This shaft carries the return pulley of a toothed-belt slide that runs in spray water.

From the pulley's middle:
- Pulley 22 mm wide, bore 10.03 mm, with an M4 set screw at its middle.
- Two sealed ball bearings, 10 x 19 x 5 mm, with inner faces at 29.5 mm on each side. They are pressed into a plastic block whose outer faces are at 37 mm.
- The shaft may stand at most 1 mm out of the block.

Belt pull is up to 200 N in all, at 200 rpm and reversing at every stroke. The shaft must not wander sideways, and it must come out again to change a pulley or bearing. Five a year.

Spray water calls for stainless steel, and grade 303 turns well. The shaft is turned, then ground to k5, 10.001 to 10.007 mm, a light press in the bearings' 10 mm bores and still free in the pulley. The model has the middle of that range, 10.004 mm. A shaft of 10.01 mm would be 0.003 mm over the limit and could take up the bearings' running play.

The belt's 200 N act midway between bearings 64 mm apart. That makes 3.2 Nm, or about 40 MPa at the flat under the set screw, so 10 mm is ample.

The flat is 0.6 mm deep and 12 mm long. The set screw bites there, and its burr can't jam the pulley when the shaft is drawn out.

Just outside each bearing, from 34.5 mm, a groove 9.6 mm across and 1.1 mm wide takes a 1 mm circlip. The two clips stop the shaft both ways and come off for service. At 74 mm long the shaft ends flush with the block, with 0.5 mm chamfers to start the bearings.

The model, in CadQuery:

```python
"""Idler shaft."""

import cadquery as cq

BLOCK_W = 74
SHAFT_D = 10
SHAFT_FLAT = 0.6
BEARING_W = 5
BEARING_Y = 29.5
CLIP_GROOVE, CLIP_T = 9.6, 1  # DIN 471
BOTH = (-1, 1)

CLIP_Y, PULLEY_FLAT_L = BEARING_Y + BEARING_W, 12
CLIP_SPANS = [sorted((s * CLIP_Y, s * (CLIP_Y + CLIP_T + 0.1))) for s in BOTH]

shaft = (
    cq.Workplane("XY")
    .circle((SHAFT_D + 0.004) / 2)  # the middle of k5, which is 10.001 to 10.007
    .extrude(BLOCK_W / 2, both=True)
    .faces("<Z or >Z")
    .edges()
    .chamfer(0.5)
)

for low, high in CLIP_SPANS:
    groove = (
        cq.Workplane("XY", origin=(0, 0, low))
        .circle(SHAFT_D)
        .circle(CLIP_GROOVE / 2)
        .extrude(high - low)
    )
    shaft = shaft.cut(groove)

flat = cq.Workplane("XY", origin=(SHAFT_D / 2 - SHAFT_FLAT, 0, 0)).box(
    SHAFT_D, 2 * SHAFT_D, PULLEY_FLAT_L, centered=(False, True, True)
)

result = shaft.cut(flat)
```
